A single-use cell culture flask needs its tray, 5 million a year: 25 ± 1 cm² of flat floor seen from below, cells within 2.5 mm of the shelf, 15 ml held lying flat, marks for 5 to 30 ml when stood on its rear end, a 15 N pinch and gamma sterilising. With x from the standing plane and z from the shelf, a plate welds on at z = 24.5 mm; its rear edge is at x = 0, and its groove, 0.65 wide and 0.25 deep, runs 0.6 inside an outline from x = 0.8 to 79, 49.5 wide up to x = 57.5, then narrowing to 22, with corner radii of 3.5, 4 and 3. The plate's three locating tabs hang down to z = 22.7, 0.1 outside the walls: one at the rear within y = ±12.5, and one on each side from x = 17.5 to 42.5. A neck 17.6 across, rising at 10°, welds to an upright face centred at x = 79.3, z = 15.45, with a nominal 15 mm bore and a ridge 0.65 wide and 0.5 high on a 16.3 mm circle, and ribs 0.4 high on the flask beneath reach y = ±22.9, x = 2.6, 56.1 and 77.2.

The floor must be clear, flat and cheap in millions, so I injection mould the tray in medical polystyrene, open at the top, with 1° draft.

- **Floor:** 1.5 mm thick on a 0.6 mm bead, which puts the cells at 2.1 mm. The bead passes round the ribs beneath with 0.3 mm of play.
- **Walls:** 1.2 mm. The pinch gives about 18 MPa where the marks thin them to 1.12 mm.
- **Ramp:** 16° up to the neck opening. It dams about 17 ml and leads liquid out when pouring. Skirts run on beneath it to the shelf, against tipping.
- **Rear:** two runners reach x = 0, level with the plate's edge, so the tray stands plumb despite its draft.
- **Welds:** a ridge on the rim, 0.65 × 0.5 mm, for the plate's groove; a groove 0.25 deep in a pad for the neck's ridge.
- **Marks:** 0.08 mm deep, less than the wall's 0.12 mm shrinkage, so they need no slide.

The part in CadQuery (millimetres):

```python
"""Body."""

from math import radians, tan
import cadquery as cq

WIDTH, FRONT_WIDTH = 49.5, 22  # at the rim
SHOULDER_X, LENGTH = 57.5, 79
REAR_R, SHOULDER_R, FRONT_R = 3.5, 4, 3
RIM_Z, EDGE_R = 24.5, 0.4
WALL, FLOOR_T, INSIDE_R, DRAFT = 1.2, 1.5, 0.6, 1
RAMP_ANGLE, RAMP_R = 16, 3  # it runs up to the neck's opening
BEAD_H, BEAD_W, BEAD_GAP = 0.6, 1.1, 20  # stacking bead round the floor, and its air gap at the ramp
SKIRT_GAP = 14  # between the hooked ends of the two skirts
RUNNER_Y, RUNNER_W = 14.5, 1  # the two ribs that the flask stands on
TICK_TOP, TICK_W, TICK_DEPTH = 22, 0.4, 0.08  # shallower than the wall shrinks from the cavity
TICKS = {5: 10, 7.5: 7, 10: 10, 15: 10, 20: 10, 30: 16.5}  # millilitres: length
SEAM_X, SEAM_KNEE_X, SEAM_R = 68, 72, 3  # the mould's parting across the shoulders
GATE_X, GATE_D, GATE_H, PIP_D = 68.5, 3.5, 0.6, 2  # round mark under the ramp
BUSH_D, WITNESS = 11.5, 0.05  # the ring round it, and the step that a joint in the mould leaves
NUB_W, NUB_Z = 1.6, 0.2  # in the bead's rear gap, clear of the shelf
RIDGE_W, RIDGE_H, RIDGE_FLANK = 0.65, 0.5, 30  # energy director as moulded
GROOVE_H, GROOVE_FLANK = 0.25, 10  # as wide as the ridge, which it centres
CANT, NECK_Z, NECK_D = 10, 15.4, 17.6
PAD_H = 0.3  # the neck is a moulding of its own, welded on this pad, since slides draw only square to the pull
BORE_D = 15
PROUD = 0.8
SLOPE, RAMP_SLOPE, NECK_SLOPE = (tan(radians(a)) for a in (DRAFT, RAMP_ANGLE, CANT))
LEAN = RIM_Z * SLOPE  # what each wall loses between rim and shelf
FLOOR_Z = BEAD_H + FLOOR_T
GATE_Z = BEAD_H + (GATE_X - SHOULDER_X) * RAMP_SLOPE
WELD_R = (BORE_D + NECK_D) / 4
RAMP = cq.Plane((SHOULDER_X, 0, BEAD_H), xDir=(1, 0, RAMP_SLOPE), normal=(-RAMP_SLOPE, 0, 1))
NECK = cq.Plane((LENGTH, 0, NECK_Z), xDir=(0, 1, 0), normal=(1, 0, NECK_SLOPE))
PAD = cq.Plane(NECK.toWorldCoords((0, 0, PAD_H)), xDir=(0, 1, 0), normal=(1, 0, 0))  # the neck's weld face, upright on the front wall


def outline(z, grow=0):
    """The rim's outline at height z, grown all round."""
    side = [(PROUD, WIDTH / 2), (SHOULDER_X, WIDTH / 2), (LENGTH, FRONT_WIDTH / 2)]
    points = [(x, -y, z) for x, y in side] + [(x, y, z) for x, y in side[::-1]]
    face = cq.Face.makeFromWires(cq.Wire.makePolygon(points, close=True))
    for (x, _), radius in zip(side, (REAR_R, SHOULDER_R, FRONT_R)):
        face = face.fillet2D(radius, [v for v in face.Vertices() if abs(v.X - x) < 0.1])
    plan = cq.Workplane(origin=(0, 0, z)).newObject([face.outerWire()]).toPending()
    return plan.offset2D(grow) if grow else plan


def rim_line(grow):
    """The line of the plate's weld, in the middle of the rim."""
    return outline(0, grow - WALL / 2)


def neck_line(grow):
    """The line of the neck's weld, in the middle of its wall."""
    return cq.Workplane().circle(WELD_R + grow)


def weld_ring(line, height, flank):
    """A weld's ridge or groove, which rises from z = 0 along a closed line."""
    inner_top = line(height * tan(radians(flank)) - RIDGE_W / 2)
    inner = inner_top.extrude(-height, taper=flank).translate((0, 0, height))
    return line(RIDGE_W / 2).extrude(height, taper=flank).cut(inner)


def above_seam(reach):
    """What lies above the parting at the front: along the neck's axis, then up across the shoulders."""
    knee, far = ((x, NECK_Z + (x - LENGTH) * NECK_SLOPE) for x in (SEAM_KNEE_X, LENGTH + reach))
    return (
        cq.Workplane("XZ", origin=(0, reach, 0))
        .polyline([(SEAM_X, RIM_Z), knee, far, (far[0], RIM_Z + reach), (SEAM_X, RIM_Z + reach)])
        .close()
        .extrude(2 * reach)
        .edges("|Y")
        .edges("<Z")
        .fillet(SEAM_R)
    )


def room():
    """The inside of the tray: growth floor, ramp and drafted walls."""
    under_ramp = cq.Workplane(RAMP).workplane(offset=FLOOR_T).rect(4 * LENGTH, 4 * WIDTH).extrude(-LENGTH)
    return (
        outline(RIM_Z, -WALL)
        .extrude(FLOOR_Z - RIM_Z, taper=DRAFT)
        .cut(under_ramp)
        .edges(cq.selectors.NearestToPointSelector((SHOULDER_X, 0, FLOOR_Z)))
        .fillet(RAMP_R)  # foot of the ramp
        .edges(cq.selectors.NearestToPointSelector((PROUD + WALL, 0, FLOOR_Z)))
        .fillet(INSIDE_R)  # runs on all round floor and ramp
    )


def underside():
    """The hollow under floor and ramp, which leaves the stacking bead and the two skirts."""
    hollow = outline(0, -LEAN - BEAD_W).extrude(NECK_Z, taper=DRAFT)
    hollow = hollow.union(  # open between the skirts
        cq.Workplane(origin=(LENGTH, 0, 0)).rect(4 * WALL, SKIRT_GAP).extrude(NECK_Z, taper=DRAFT)
    )
    gap = RUNNER_Y - (RUNNER_W + NUB_W) / 2
    hollow = hollow.union(  # open between the runners, but for the nub
        cq.Workplane()
        .pushPoints([(PROUD, -(gap + NUB_W) / 2), (PROUD, (gap + NUB_W) / 2)])
        .rect(4 * WALL, gap)
        .extrude(NECK_Z, taper=DRAFT)
    )
    hollow = hollow.cut(
        cq.Workplane("XZ", origin=(0, WIDTH, 0))
        .polyline([
            (-LENGTH, BEAD_H),
            (SHOULDER_X, BEAD_H),
            (SHOULDER_X + RIM_Z / RAMP_SLOPE, BEAD_H + RIM_Z),
            (-LENGTH, RIM_Z),
        ])
        .close()
        .extrude(2 * WIDTH)
    )
    hollow = hollow.union(  # under the nub
        cq.Workplane(origin=(PROUD, 0, 0)).box(4 * WALL, RUNNER_Y, NUB_Z, centered=(True, True, False))
    )
    return hollow.cut(  # bead at the ramp's foot
        cq.Workplane()
        .pushPoints([(SHOULDER_X - BEAD_W / 2, y * (WIDTH + BEAD_GAP) / 4) for y in (-1, 1)])
        .box(BEAD_W, (WIDTH - BEAD_GAP) / 2, BEAD_H, centered=(True, True, False))
    )


def level(ml):
    """How high so many millilitres stand in the upright flask."""
    section = (WIDTH - 2 * WALL - LEAN) * (RIM_Z - FLOOR_Z)
    return PROUD + WALL + LEAN / 2 + 1000 * ml / section


# above the seam the walls are drafted the other way
collar = outline(0, LEAN + WITNESS).extrude(RIM_Z, taper=DRAFT).intersect(above_seam(WIDTH))

pad = (
    cq.Workplane(NECK)
    .cylinder(8 * WALL, NECK_D / 2)
    .cut(cq.Workplane(PAD).rect(2 * NECK_D, 2 * NECK_D).extrude(8 * WALL))
)

# runners, level with the plate's edge and square to the floor, so that the ticks stand level
runners = (
    cq.Workplane("YZ")
    .polyline([
        (RUNNER_Y - RUNNER_W / 2, 0),
        (RUNNER_Y + RUNNER_W / 2, 0),
        (RUNNER_Y + (RUNNER_W + LEAN) / 2, RIM_Z),
        (RUNNER_Y - (RUNNER_W + LEAN) / 2, RIM_Z),
    ])
    .close()
    .extrude(PROUD + WALL)
    .mirror("XZ", union=True)
)

body = (
    outline(RIM_Z)
    .extrude(-RIM_Z, taper=DRAFT)
    .faces("<Z")
    .edges()
    .fillet(EDGE_R)
    .cut(underside())
    .union(collar)
    .union(pad)
    .union(runners)
    .cut(room())
)

# opening to the neck
body = body.cut(cq.Workplane(PAD).circle(BORE_D / 2).extrude(-2 * WALL, taper=DRAFT))
groove = weld_ring(neck_line, GROOVE_H, GROOVE_FLANK)
body = body.cut(groove.rotate((0, 0, 0), (0, 1, 0), -90).translate(PAD.origin))
body = body.union(weld_ring(rim_line, RIDGE_H, RIDGE_FLANK).translate((0, 0, RIM_Z)))

# ticks
ticks = cq.Workplane(cq.Plane((0, -WIDTH / 2, RIM_Z), xDir=(1, 0, 0), normal=(0, -1, -SLOPE)))
for ml, length in TICKS.items():
    ticks = ticks.pushPoints([(level(ml), TICK_TOP - RIM_Z - length / 2)]).slot2D(length, TICK_W, 90)
body = body.cut(ticks.extrude(-TICK_DEPTH, taper=45))

# round mark on the ramp
bush = cq.Workplane(cq.Plane((GATE_X, 0, GATE_Z), RAMP.xDir, RAMP.zDir)).cylinder(2 * WITNESS, BUSH_D / 2)
gate = cq.Workplane(origin=(GATE_X, 0, GATE_Z)).cylinder(2 * GATE_H, GATE_D / 2)
pip = cq.Solid.makeCone(PIP_D / 2, 0, GATE_H, cq.Vector(GATE_X, 0, GATE_Z - GATE_H))
body = body.cut(bush).union(gate).cut(cq.Workplane(obj=pip))

result = body
```
